This stationary ring keeps the outer rings of neighbouring spindle bearings apart. Each head has two.

- Housing bore: 62.01 mm.
- Bearing outer ring faces: 62 mm outside, reaching inward to 55.2 mm at the narrowest. Inside that, cages and seals must not be touched.
- Inside it turns a 43 mm ring, nominally 6 mm long. Between the matched pair of bearings, this spacer must be as long as that ring within 0.002 mm, which keeps their preload; at the other place the inner ring is ground at assembly to suit its bearing.
- The bearings are stacked and clamped on the shaft before the housing goes round them, so the spacer must stay roughly centred by itself until then.
- It passes 1,500 N of axial thrust.
- 3,000 a year are wanted.

A plain ring would do in the housing, but on the bench it would drop off centre and catch the bore's edge as the rotor goes in. A rib reaching in to 44 mm rests on the 43 mm inner ring and limits the drop to 0.5 mm. Once in the housing, the rib clears the turning ring all round.

The rib stands 1 mm back from both faces, away from seals and cages. The clamping lands run from 55 mm to 60.96 mm, where the chamfer of the 61.96 mm outside begins, and carry 1,500 N at about 3 N/mm².

C45 tube is turned from both sides, then ground to 6 mm together with the matched pair's inner spacer, so that their lengths match. Outside chamfers of 0.5 mm help it into the bore.

The model, in FreeCAD:

```python
"""Outer spacer."""

import FreeCAD as App
import Part
from FreeCAD import Vector

EDGE = 0.5
FRONT_OD = 62
OUTER_LAND = 55
SPACER_L = 6
RIB_D, RIB_BACK = 44, 1  # centres an outer spacer on the inner one until the housing takes it
PLAY = 0.04  # spacers and spigots clear their seat's nominal size by this


def turned(outline):
    """Revolves (diameter, z) corners about Z."""
    points = [Vector(d / 2, 0, z) for d, z in outline]
    face = Part.Face(Part.makePolygon(points + points[:1]))
    return face.revolve(Vector(0, 0, 0), Vector(0, 0, 1), 360)


outside = FRONT_OD - PLAY

spacer = turned([
    (OUTER_LAND, 0),
    (outside - 2 * EDGE, 0),
    (outside, EDGE),
    (outside, SPACER_L - EDGE),
    (outside - 2 * EDGE, SPACER_L),
    (OUTER_LAND, SPACER_L),
    (OUTER_LAND, SPACER_L - RIB_BACK),
    (RIB_D, SPACER_L - RIB_BACK),
    (RIB_D, RIB_BACK),
    (OUTER_LAND, RIB_BACK),
])

result = spacer
Part.show(result)
```
